Four of these carry the load on top of a furniture dolly and keep it from sliding.

Requirements:
- Sits on a flat, bare MDF board. The nearest edge of the board is 46 mm from the pad's centre.
- Normal load 368 N; up to 980 N when a cupboard is set down hard.
- When the wheels meet a floor strip, the load pushes sideways with 85 N per pad at the normal load. It must not slip, whether its underside is painted, laminated or cardboard.
- Holds a stiff load clear of a 0.1 mm label in the middle of the board.
- Dry rooms.
- 400,000 a year, fitted by hand in seconds.

Holding 85 N under 368 N takes a friction of 0.23. Bare board against a smooth cabinet is too close to that; rubber gives about 0.5, so the pad is EPDM.

It is a disc of 67 mm, which stays 12.5 mm inside the nearest board edge and can be stuck on at any angle. Its area of 3,526 mm² keeps the pressure at 980 / 3,526 = 0.28 MPa in a hard set-down, which solid rubber bears easily. The thickness of 3 mm holds a flat load well above the label.

The sheet comes with its adhesive on, so a steel-rule die makes the pad in one stroke and fitting is peel and press. The edge is square, as the die leaves it.

The part in OpenSCAD (millimetres):

```openscad
// Pad.

$fn = 256;

PAD_D = 67;
PAD_T = 3;

cylinder(d = PAD_D, h = PAD_T);
```
